In a malt mill only one roller is driven. Design the ring that makes the other roller turn with it, at the same speed and the opposite way. Each roller carries two, and each runs against an equal one on its neighbour.

The ring sits in a groove 19 mm across at its floor and 6 mm wide, with 1 mm root radii. To get there it must pass a 23 mm collar. The roller axes are 36.3 mm apart as delivered, and the user can set anything from 35.1 to 37.1 mm; the drive has to work throughout. The housing wall is 19.9 mm from the nearer axis. If the second roller jams, the ring should slip rather than break something.

Speed is up to 150 rpm, in dry malt dust, near food. We need 4,000 a year.

The 2 mm of centre travel has to be taken up by the ring itself, so it is soft: food-grade NBR of 55 Shore A. A flat ring can be cut from 6 mm sheet on a steel-rule die, bore and outside in one stroke, so no mould is needed.

The bore is 18 mm, so the ring grips its 19 mm seat. Passing the collar stretches it by 28%, which rubber of this kind takes. The outside is cut at 37.2 mm and grows to about 37.6 mm when fitted.

Two rings then overlap by 0.5 mm at the widest setting and 2.5 mm at the closest. Spread over 18.6 mm of rubber, that is 3% to 13% squeeze: always in contact, never crushed. The wall stays 1.1 mm clear. Equal diameters give equal speeds, and friction alone carries the drive, so it slips in a jam.

The model, in FreeCAD:

```python
"""Friction ring."""

import FreeCAD as App
import Part
from FreeCAD import Vector

RING_ID = 18
RING_OD = 37.2
RING_W = 6

upper = Part.makeCylinder(RING_OD / 2, RING_W / 2).cut(
    Part.makeCylinder(RING_ID / 2, RING_W / 2)
)
lower = upper.translated(Vector(0, 0, -RING_W / 2))

result = upper.fuse(lower)
Part.show(result)
```
